We need the upper stop for the robot's lift, 200 a year. It sits on top of the mast. Datum: the mast's top face is z = 0, x = 0 is its middle, and y runs backward from the column's axis.

The mast's end covers x ±74.5 and y 48 to 86.5, with two M8 threads, 18 deep, at (±43, 57). Two rubber buffers, 10 mm across, are glued to your underside at (±44, 17), and the carriage runs up against them. The lift can push with 900 N at its peak.

In front, the torso's spine slides past with its back at y = 10. Behind, the column's cover begins at y = 86.5. When the torso is fully down, a beam stops at z = 10, right over the front of your part and the edge of the screws. It all stays dry and indoors.

The cap is a bracket that reaches forward from the mast to two buffers. Each takes 450 N, 40 mm ahead of its screw, so 18 Nm bends the plate at the screw line. I mill it from 6 mm 6061 plate. Beside each countersink at least 24 mm of width is left, which gives 18,000 / (24 × 6² / 6) = 125 MPa, under half the alloy's yield.

The beam above leaves 10 mm. A normal M8 head on this plate would stand 14 mm high, so the screws are countersunk and flush, with 4 mm to spare. The front edge lies at y = 11, 1 mm clear of the spine, and the rear edge at 86.

Load runs straight from each buffer to its screw. The middle carries nothing, so a 62 × 52 mm window opens it and saves about 50 g at the top of the mast.

The part in FreeCAD (millimetres):

```python
"""Mast cap. The lift's upper stop. Here z counts from the floor: the mast's top face, z = 0 in the brief, lies at 680."""

import math
import FreeCAD as App
import Part
from FreeCAD import Vector

COLUMN_W = 194
COLUMN_D = 178
COLUMN_WALL = 2.5
FLANK_STANDOFF = 20
PLATE = 6
MAST_HALF = COLUMN_W / 2 - COLUMN_WALL - FLANK_STANDOFF
MAST_TOP = 680
MAST_PORTS = [(side * x, y) for side in (1, -1) for x, y in ((66, 78), (43, 57))]
SPINE_REAR = 10
METRIC = {2: (0.4, 1.6, 2.4, 4.4), 2.5: (0.45, 2.05, 2.9, 5.2), 3: (0.5, 2.5, 3.4, 6.2), 4: (0.7, 3.3, 4.5, 7.5), 5: (0.8, 4.2, 5.5, 9.5), 6: (1, 5, 6.6, 11), 8: (1.25, 6.8, 9, 14), 10: (1.5, 8.5, 11, 18)}


def outline(corners, z=0):
    """A face through corners (u, v) or (u, v, radius)."""
    points, runs = [Vector(c[0], c[1], z) for c in corners], []
    for k, corner in enumerate(corners):
        p, r = points[k], corner[2] if len(corner) > 2 else 0
        a, b = (points[k - 1] - p).normalize(), (points[(k + 1) % len(points)] - p).normalize()
        half = math.acos(max(-1, min(1, a.dot(b)))) / 2
        runs.append([p + a * (r / math.tan(half)), p + (a + b).normalize() * (r / math.sin(half) - r), p + b * (r / math.tan(half))] if r else [p])
    edges = []
    for run, after in zip(runs, runs[1:] + runs[:1]):
        if len(run) == 3:
            edges.append(Part.Arc(*run).toShape())
        if (run[-1] - after[0]).Length > 1e-6:
            edges.append(Part.LineSegment(run[-1], after[0]).toShape())
    return Part.Face(Part.Wire(edges))


def panel(u0, u1, v0, v1, r=0, z=0):
    """A rectangle between those limits, with round corners."""
    return outline([(u0, v0, r), (u1, v0, r), (u1, v1, r), (u0, v1, r)], z)


def holes(shape, z, spots, d, depth=400):
    """Holes down from the plane."""
    return shape.cut([Part.makeCylinder(d / 2, depth, Vector(x, y, z - depth)) for x, y in spots])


def countersunk(shape, z, spots, size, depth=400, head=None):
    """Clearance holes for ISO 10642 heads, or for a head so wide."""
    r = head / 2 if head else 1.12 * size
    sink = r - size / 2
    shape = holes(shape, z, spots, METRIC[size][2], depth)
    return shape.cut([Part.makeCone(size / 2, r, sink, Vector(x, y, z - sink)) for x, y in spots])


MAST_REAR = COLUMN_D / 2 - COLUMN_WALL

top = MAST_TOP + PLATE
up = Vector(0, 0, PLATE)
cap = outline([(-55, SPINE_REAR + 1, 5), (55, SPINE_REAR + 1, 5), (MAST_HALF, 60, 5), (MAST_HALF, MAST_REAR - 0.5, 3), (-MAST_HALF, MAST_REAR - 0.5, 3), (-MAST_HALF, 60, 5)], MAST_TOP).extrude(up)
cap = cap.cut(panel(-31, 31, 20, 72, 6, MAST_TOP).extrude(up))
cap = countersunk(cap, top, MAST_PORTS[1::2], 8)

result = cap
Part.show(result)
```
